- Holds an electrical socket inside the front end of an aircraft's tail boom, so that the tail's leads can be plugged in by hand before the boom is pushed home.
- The boom is a carbon tube with a bore of 46.5 mm.
- The socket's body is 22 x 8 mm and 14 mm long. It sits on the tube's axis, facing forward.
- The holder stands 45 mm inside the tube's end, where a finger still reaches.
- Mating and unmating: allow 50 N along the axis.
- Nothing has to pass beside the socket.
- 30 needed a year.

This only has to centre a socket in a tube and stand a 50 N push. A plain disc does it, laser-cut from 3 mm birch plywood and sealed; a printed cup would add depth that nothing needs.

The disc is 46.35 mm across, 0.15 mm under the bore, so it slides in easily and still holds by glue. It doesn't square itself: corner to corner it measures √(46.35² + 3²) = 46.45 mm, which is under the bore too, so it can tip. Before the glue sets, bring its face to the same depth at three points round the rim. Its edge offers π x 46.35 x 3 = 437 mm², and 50 N over that is 0.11 MPa.

The slot in the middle is 22.15 x 8.15 mm, for the socket's body with the same play. At least 11 mm of wood remains between its corners and the rim. As no lead goes past, I cut no further holes.

The model, in CadQuery:

```python
"""Plug disc. It carries the tail's socket, a finger's length inside the boom."""

import cadquery as cq

PLAY = 0.15  # of the socket's body in its slot, and of the disc in the boom
THIN_PLY = 3
BOOM_BORE = 46.5
PLUG = (22, 8, 14)

disc = (
    cq.Workplane("XY")
    .workplane(offset=-THIN_PLY / 2)
    .circle((BOOM_BORE - PLAY) / 2)
    .rect(PLUG[0] + PLAY, PLUG[1] + PLAY)
    .extrude(THIN_PLY)
)

result = disc
```
